This is the visible cover of a desk lamp's base, 1,500 a year, for dry rooms. Heights are from the table, on the lamp's axis.

- A 13 mm stud passes up through the centre. A 26 mm collar above and a flat iron pad, 28 mm across at height 75, clamp the cover between them with about 6 kN.
- Inside, clear an iron disc 160 mm across up to height 16, a band 63 mm wide on one side that reaches the disc's edge at height 22, and a cone from 136 mm across at height 16 to a point at 43.
- A bottom plate 167 mm across lies at heights 3 to 4.
- The cord leaves the side at about height 11 through a bought snap-in bush. It needs a 10 mm hole with flats 8.8 mm apart, in sheet up to 1 mm thick.

The base may take 200 mm of desk. Apart from the clamp, only a pull on the cord loads this piece.

The main load is the clamp, and it lands on a small flat. A thin skin will do for the rest, so I spin the shell from 0.8 mm brass C260, then polish and nickel plate it. The cord bush still snaps into that thickness.

The crown is flat to a radius of 14.5 mm, so both collar and pad bear fully. With the collar's edge chamfered, 6 kN on about 360 mm² is 17 MPa.

From the crown the profile only widens on its way down, in rounded steps, so the shell comes off its chuck. Each bend keeps at least 1.6 mm radius on its tight side, twice the wall. The skirt is 170 mm across and ends 3 mm above the table. It clears the bottom plate by about 0.5 mm all round.

The centre hole is 13.2 mm. The cord hole is drilled square to the sloping skirt and broached to its two flats, which keep the bush from turning.

The part in FreeCAD (millimetres):

```python
"""Base shell."""

import FreeCAD as App
import Part
from FreeCAD import Vector
from math import atan2, copysign, degrees

base_d, skirt_z, skirt_top, crown_z = 170, 3, (81, 23), 75
shell_t = 0.8
shell_steps = [(*skirt_top, 1.6), (76, 23.2, 2.4), (75, 27.4, 1.6), (71, 27.6, 2.4), (70, 31.8, 1.6),
               (66, 32, 2.4), (60.5, 41, 2.4), (56, 41.5, 2.4), (51.5, 66.5, 26), (19, crown_z, 35)]
grip_hole, grip_flats, grip_z = 10, 8.8, 11  # the flats keep the cord grip from turning
nipple_hole = 13.2


def shell_line(offset=0):
    """The inside of the base shell, from the skirt's edge to the axis, moved outwards by offset.

    Returns the start, the rounded corners as (start, middle, end) of their arcs, and the end.
    """
    points = [Vector(x, 0, z) for x, z in
              [(base_d / 2 - shell_t, skirt_z), *[s[:2] for s in shell_steps], (0, crown_z)]]
    normals = []
    for a, b in zip(points, points[1:]):
        along = (b - a).normalize()
        normals.append(Vector(along.z, 0, -along.x))

    arcs = []
    for p, n1, n2, step in zip(points[1:], normals, normals[1:], shell_steps):
        r = copysign(step[2], n2.cross(n1).y)  # negative where the line turns outwards
        center = p - (n1 + n2) * (r / (1 + n1.dot(n2)))
        arcs.append([center + n * (r + offset) for n in (n1, (n1 + n2).normalize(), n2)])
    return points[0] + normals[0] * offset, arcs, points[-1] + normals[-1] * offset


def skirt_hole():
    """The cord hole's place on the outside of the skirt, with z pointing out."""
    lean = degrees(atan2(base_d / 2 - shell_t - skirt_top[0], skirt_top[1] - skirt_z))
    return (App.Placement(Vector(base_d / 2 - shell_t, 0, skirt_z),
                          App.Rotation(Vector(0, 1, 0), 90 - lean))
            * App.Placement(Vector(skirt_z - grip_z, 0, shell_t), App.Rotation()))


def flatted(d, flats, depth):
    rod = Part.makeCylinder(d / 2, 2 * depth, Vector(0, 0, -depth))
    return rod.common(Part.makeBox(flats, 2 * d, 4 * depth, Vector(-flats / 2, -d, -2 * depth)))


inner_start, inner_arcs, inner_end = shell_line()
outer_start, outer_arcs, outer_end = shell_line(shell_t)

profile = []
last = inner_start
for start, middle, end in inner_arcs:
    profile += [Part.LineSegment(last, start).toShape(), Part.Arc(start, middle, end).toShape()]
    last = end
profile.append(Part.LineSegment(last, inner_end).toShape())
profile.append(Part.LineSegment(inner_end, outer_end).toShape())
last = outer_end
for start, middle, end in reversed(outer_arcs):
    profile += [Part.LineSegment(last, end).toShape(), Part.Arc(end, middle, start).toShape()]
    last = start
profile.append(Part.LineSegment(last, outer_start).toShape())
profile.append(Part.LineSegment(outer_start, inner_start).toShape())

shell = Part.Face(Part.Wire(profile)).revolve(Vector(0, 0, 0), Vector(0, 0, 1), 360)
shell = shell.cut(Part.makeCylinder(nipple_hole / 2, 2 * crown_z))
grip = flatted(grip_hole, grip_flats, 2 * shell_t)
grip.Placement = skirt_hole()
shell = shell.cut(grip)

result = shell
Part.show(result)
```
